- 10,000 pieces a year, two for each desk robot that steers by driving its wheels at different speeds.
- Rolling diameter: 40 mm.
- Datum: the wheel's middle plane. The plastic rim has a bed 21.6 mm across and 7 mm wide. Its sides slope out to 9 mm apart at 24 mm diameter, where 1 mm wide flanges begin.
- The nearest neighbour is a circuit board's edge, 10.5 mm inboard of the datum. The robot's width limit leaves 13 mm outboard.
- It carries 2.5 N and must pass 0.05 N m to the rim, which is where it slips on the desk.
- Pupils fit it by hand, without glue.
- Dry, dusty desk tops.

Grip on the desk and grip on the rim both call for a soft, elastic material, so the tyre is natural rubber, compression moulded. Its bore is 21.0 mm on a 21.6 mm bed, a stretch of 0.6 / 21.0 = 3 %, which holds it without glue. Going over the 24 mm flange stretches it by 14 % for a moment, which fingers can manage.

The inner tongue has the rim's own sloping sides, so the flanges keep it from walking off. Outside them the tyre is 13 mm wide and covers both flanges.

The shoulders have a 6.2 mm radius, which leaves a flat of only 0.6 mm at the crown. The tyre therefore touches near its middle plane, and the distance between the two wheels' contacts stays defined when the robot turns. Four shallow tread lines, 0.25 mm deep, run round it. The mould parts at the crown.

The part in build123d (millimetres):

```python
"""Tyre. Round-shouldered tyre with four tread lines, stretched into the rim's bed."""

import math
from build123d import *

WHEEL_D, TYRE_W, TYRE_SHOULDER = 40, 13, 6.2
TYRE_STRETCH = 0.3  # a side
TREAD_AT, TREAD_W, TREAD_DEEP = (-3.6, -1.2, 1.2, 3.6), 0.6, 0.25
RIM_D = 24
RIM_W = 11
RIM_BED_D = 21.6
RIM_LIP = 1

bed, crown = RIM_BED_D / 2 - TYRE_STRETCH, WHEEL_D / 2
with BuildPart() as tyre:
    with BuildSketch(Plane.XZ) as section:
        with Locations((RIM_D / 2, 0)):
            Rectangle(crown - RIM_D / 2, TYRE_W, align=(Align.MIN, Align.CENTER))
        fillet(section.vertices().group_by(Axis.X)[-1], TYRE_SHOULDER)
        fillet(section.vertices().group_by(Axis.X)[0], RIM_LIP)
        Polygon((bed, 2 * RIM_LIP - RIM_W / 2), (RIM_D / 2, RIM_LIP - RIM_W / 2), (RIM_D / 2, RIM_W / 2 - RIM_LIP), (bed, RIM_W / 2 - 2 * RIM_LIP), align=None)
        for z in TREAD_AT:
            past = abs(z) - (TYRE_W / 2 - TYRE_SHOULDER)
            with Locations((crown - TYRE_SHOULDER + math.sqrt(TYRE_SHOULDER ** 2 - past ** 2) + TREAD_W / 2 - TREAD_DEEP, z)):
                Circle(TREAD_W / 2, mode=Mode.SUBTRACT)
    revolve(axis=Axis.Z)

result = tyre.part
```
